Between a servo motor's rear housing and its encoder cover lies a flat joint that must keep water off the electronics to IP67. The housing's face is a ring from 80 to 89 mm diameter with four round ears, 8.6 mm across, on a 95 mm circle at 45° to the vertical, each with an M4 screw; the cover centres in the ring with a 78.9 mm lip. The joint closes to 0.8 mm. It is opened whenever the encoder is serviced, runs warm and may meet oil, and 4,000 are needed a year.

The joint is flat and narrow, so I use a die-cut ring of 1 mm NBR, squeezed by a fifth when the cover is down.

It follows the housing's face: 89 outside, with four 9 mm ears. The bore is 79.4, which clears the cover's lip by 0.25 a side, so the lip can't pinch it on the way in as long as it lies centred.

The 4.5 screw holes lie wholly outside the ring's 44.5 radius. The sealing band, 4.5 wide on the housing's face, therefore runs round unbroken, and water that creeps down a screw is still outside it. The ears hold the gasket in place while the cover goes on, provided that the four screws are first put through cover and gasket; laid loose on the housing, it could slip under the lip. Where they meet the ring, the corners are rounded by 1, so the rubber doesn't start to tear there when it is lifted off.

CAD program (build123d, mm):

```python
"""Cover gasket."""

import math
from build123d import *

CLEARANCE = {3: 3.4, 4: 4.5, 5: 5.5, 8: 9.0}
GASKET_T = 1
NECK_R = 44.5
EAR_D = 9
COLLAR_D = 79
COVER_SCREW_CIRCLE, COVER_SCREW_ANGLE = 95, 45


def polar(r, angle):
    return r * math.cos(math.radians(angle)), r * math.sin(math.radians(angle))


def circle_of(d, count, start=0):
    return [polar(d / 2, start + k * 360 / count) for k in range(count)]


def corners(sketch, keep):
    return [v for v in sketch.vertices() if keep(v.X, v.Y)]


with BuildPart() as gasket:
    with BuildSketch() as outline:
        Circle(NECK_R)
        with Locations(*circle_of(COVER_SCREW_CIRCLE, 4, COVER_SCREW_ANGLE)):
            Circle(EAR_D / 2)
        fillet(corners(outline, lambda x, y: min(abs(x), abs(y)) > 20 and math.hypot(x, y) < NECK_R + 0.01), 1)
        with Locations(*circle_of(COVER_SCREW_CIRCLE, 4, COVER_SCREW_ANGLE)):
            Circle(CLEARANCE[4] / 2, mode=Mode.SUBTRACT)
        Circle(COLLAR_D / 2 + 0.2, mode=Mode.SUBTRACT)
    extrude(amount=GASKET_T)

result = gasket.part
```
